Fitters turn this piece with a small screwdriver to set how strongly a vacuum gripper blows its part off. It works in a plastic cover. Measured from the cover's front face along one axis, there is an M4 × 0.5 thread to 6.4 mm with a 3.5 mm minor bore, a 3.0 mm bore from 8.0 to 14.5, then a sharp-edged 1.5 mm hole through which the air arrives. The air leaves sideways by a 2 mm hole centred at 13.3. Shut to fully open should take four turns. No air may escape at the front, and the setting must hold by itself on a moving arm. Air is oil-free, up to 0.7 MPa; turning torque is about 0.02 N·m; the room is at 5 to 50 °C. We need 20,000 a year.

Four turns of 0.5 mm pitch give 2 mm of travel, and the tip is shaped to that. A 30° cone runs from 2.0 mm down to 0.7. Fully withdrawn, it leaves a gap of about 2.2 mm² at the seat, more than the hole's own 1.77 mm², so the needle no longer throttles. The 2.0 mm nose leaves 3.9 mm² round it in the 3.0 bore for air on its way to the side hole.

One O-ring of 0.8 mm cord seals the front, and its friction holds the setting. Its groove is 1.8 mm across at the root, which gives 25% squeeze. At 3.4 mm free diameter the ring passes the 3.5 mm thread bore unhurt. It seals for seven turns from shut. Nothing retains the needle beyond that, so it can be screwed right out.

Air pushes outward with 7.1 mm² × 0.7 MPa = 5 N, little for the 3.6 mm of thread still engaged at four turns. The needle is turned from C360 brass and nickel plated, with a 0.8 mm screwdriver slot.

The part in CadQuery (millimetres):

```python
"""Release needle."""

from math import radians, tan
import cadquery as cq

NEEDLE_D = 4
NEEDLE_PITCH = 0.5
NEEDLE_BORE = 3
NEEDLE_SEAT = 1.5
NEEDLE_SEAT_X = 14.5
NEEDLE_TURNS, NEEDLE_CONE = 4, 15


def groove(r, bore, z, gland, width):
    """The corners of an O-ring groove at z, on a land of radius r that runs in bore."""
    root, low, high = bore / 2 - gland, z - width / 2, z + width / 2
    return [(r, low), (root, low), (root, high), (r, high)]


NEEDLE_R = NEEDLE_BORE / 2 - 0.08
NEEDLE_SEAL = 10.5
CONE_X = NEEDLE_SEAT_X - NEEDLE_TURNS / 2 * NEEDLE_PITCH
NEEDLE_GROOVE = groove(NEEDLE_R, NEEDLE_BORE, NEEDLE_SEAL, gland=0.6, width=1.1)
NEEDLE_OUTSIDE = [(NEEDLE_D / 2, 0.3), (NEEDLE_D / 2, 4.6), (NEEDLE_R, 5.2), *NEEDLE_GROOVE,
                  (NEEDLE_R, 11.6), (1, 11.6), *[(NEEDLE_SEAT / 2 - dr, CONE_X + dr / tan(radians(NEEDLE_CONE))) for dr in (-0.25, 0.4)]]
NEEDLE_SLOT_W, NEEDLE_SLOT_END = 0.8, 1.5

needle = (
    cq.Workplane("XZ")
    .polyline([(0, NEEDLE_OUTSIDE[0][1]), *NEEDLE_OUTSIDE, (0, NEEDLE_OUTSIDE[-1][1])])
    .close()
    .revolve(360, (0, 0, 0), (0, 1, 0))
)
slot = cq.Workplane("XY").box(2 * NEEDLE_D, NEEDLE_SLOT_W, NEEDLE_SLOT_END, centered=(True, True, False))

result = needle.cut(slot)
```
